A hydraulic ram that checks a balancer's boom is joined to it by an eye on a 25 mm cross pin, in a wrapped bush 25 × 28 × 25 mm, with 32 mm of room between the spacers on either side. The ram ends in an M16 stud, 20 mm long, below a shoulder 29 mm across that seats 36 mm from the pin's axis. The eye swings by up to 43° each way, and a sudden jump of the arm pushes it against the ram with 31 kN; the quantity is 60 a year.

The heavy load is a push, so it should go through the ram's shoulder and spare the thread. The eye has a flat top, 32 × 30 mm, for the shoulder to seat on. Round the stud 31 kN gives about 70 MPa, which suits C45.

The eye is milled from a block, 30 mm wide, and leaves 1 mm on each side between the spacers. A 23 mm radius round the 28 mm bush seat leaves a 9 mm wall, and the flanks run straight from there to the top.

The short distance to the pin leaves 22 mm for the thread, so it runs right into the bush seat. The stud ends 2 mm before the bush. The thread is cut first and the seat bored afterwards, which cleans up the edge where they meet.

The model, in CadQuery:

```python
"""Ram eye."""

import math
import cadquery as cq

M16_D = 16  # major diameter
BREAK = 0.5
WELD_PLAY = 0.5  # beside a face that is welded, rolled or laser cut
EYE_BUSH_OD = 28


def polar(radius, degrees):
    return radius * math.cos(math.radians(degrees)), radius * math.sin(math.radians(degrees))


LONG_SPACER = 20
BOOM_W = 80
BOOM_WALL = 4
EYE_R, EYE_TOP, EYE_TOP_W = 23, 36, 32
EYE_W = BOOM_W - 2 * (BOOM_WALL + LONG_SPACER + 2 * WELD_PLAY)


def tangent(point, centre, radius, side):
    """Where a line from point touches a circle, passing it on the left (1) or the right (-1)."""
    away = math.degrees(math.atan2(point[1] - centre[1], point[0] - centre[0]))
    x, y = polar(radius, away - side * math.degrees(math.acos(radius / math.dist(point, centre))))
    return centre[0] + x, centre[1] + y


x, y = tangent((EYE_TOP_W / 2, EYE_TOP), (0, 0), EYE_R, 1)

eye = (
    cq.Workplane("XY")
    .moveTo(x, y)
    .lineTo(EYE_TOP_W / 2, EYE_TOP)
    .lineTo(-EYE_TOP_W / 2, EYE_TOP)
    .lineTo(-x, y)
    .threePointArc((0, -EYE_R), (x, y))
    .close()
    .extrude(EYE_W / 2, both=True)
    .faces(">Z")
    .workplane(origin=(0, 0, 0))
    .cskHole(EYE_BUSH_OD, EYE_BUSH_OD + 2 * BREAK, 90)
    .faces(">Y")
    .workplane(origin=(0, 0, 0))
    .hole(M16_D, EYE_TOP)
)

result = eye
```
